A radio control for a patrol robot, 176 mm long, 132 wide and 0.6 kg, rides loose on a flat metal shelf between the legs of the mast, and an officer picks it up from there. This part lies between control and shelf and must keep it from sliding and rattling on ramps of 10°. From the midpoint of the shelf's front pair of screws, the control's centre is 30 mm behind. The screws, with flush heads 13.4 mm across, sit 45 mm to each side, at 0 and 68 mm behind, and must stay within reach. A mast leg begins 124 mm behind. Rain falls on it. Sixty are wanted each year.

Nothing else holds the control down, so the support must grip and damp. Closed-cell EPDM foam does both and soaks up hardly any rain, glued to the shelf.

The pad is 130 x 60 mm. Its half width of 30 mm ends about 8 mm short of the screw heads, so the mast can be unbolted without peeling it off. It reaches from 30 mm ahead of the datum to 100 behind, and stops 24 mm before the leg.

The control overhangs it by 36 mm on each side. With a thickness of 10 mm, fingertips get under that edge to lift it, even though the legs stand close by.

Its corners are rounded to 8 mm, so they don't lift when a hand brushes past. It is a plain outline, cut by laser from sheet.

The model, in FreeCAD:

```python
"""Remote pad. x points to the rear, and the midpoint of the front screws lies at x = 282, y = 0; the shelf's top is z = 0."""

import FreeCAD as App
import Part
from FreeCAD import Vector

REMOTE_X = 312
REMOTE_PAD = 10


def oblong(x0, x1, y0, y1, r):
    k = r * (1 - 0.5 ** 0.5)
    edges = [
        Part.LineSegment(Vector(x0 + r, y0, 0), Vector(x1 - r, y0, 0)),
        Part.Arc(Vector(x1 - r, y0, 0), Vector(x1 - k, y0 + k, 0), Vector(x1, y0 + r, 0)),
        Part.LineSegment(Vector(x1, y0 + r, 0), Vector(x1, y1 - r, 0)),
        Part.Arc(Vector(x1, y1 - r, 0), Vector(x1 - k, y1 - k, 0), Vector(x1 - r, y1, 0)),
        Part.LineSegment(Vector(x1 - r, y1, 0), Vector(x0 + r, y1, 0)),
        Part.Arc(Vector(x0 + r, y1, 0), Vector(x0 + k, y1 - k, 0), Vector(x0, y1 - r, 0)),
        Part.LineSegment(Vector(x0, y1 - r, 0), Vector(x0, y0 + r, 0)),
        Part.Arc(Vector(x0, y0 + r, 0), Vector(x0 + k, y0 + k, 0), Vector(x0 + r, y0, 0)),
    ]
    return Part.Face(Part.Wire([e.toShape() for e in edges]))


def remote_pad():
    return oblong(REMOTE_X - 60, REMOTE_X + 70, -30, 30, 8).extrude(Vector(0, 0, REMOTE_PAD))


result = remote_pad()
Part.show(result)
```
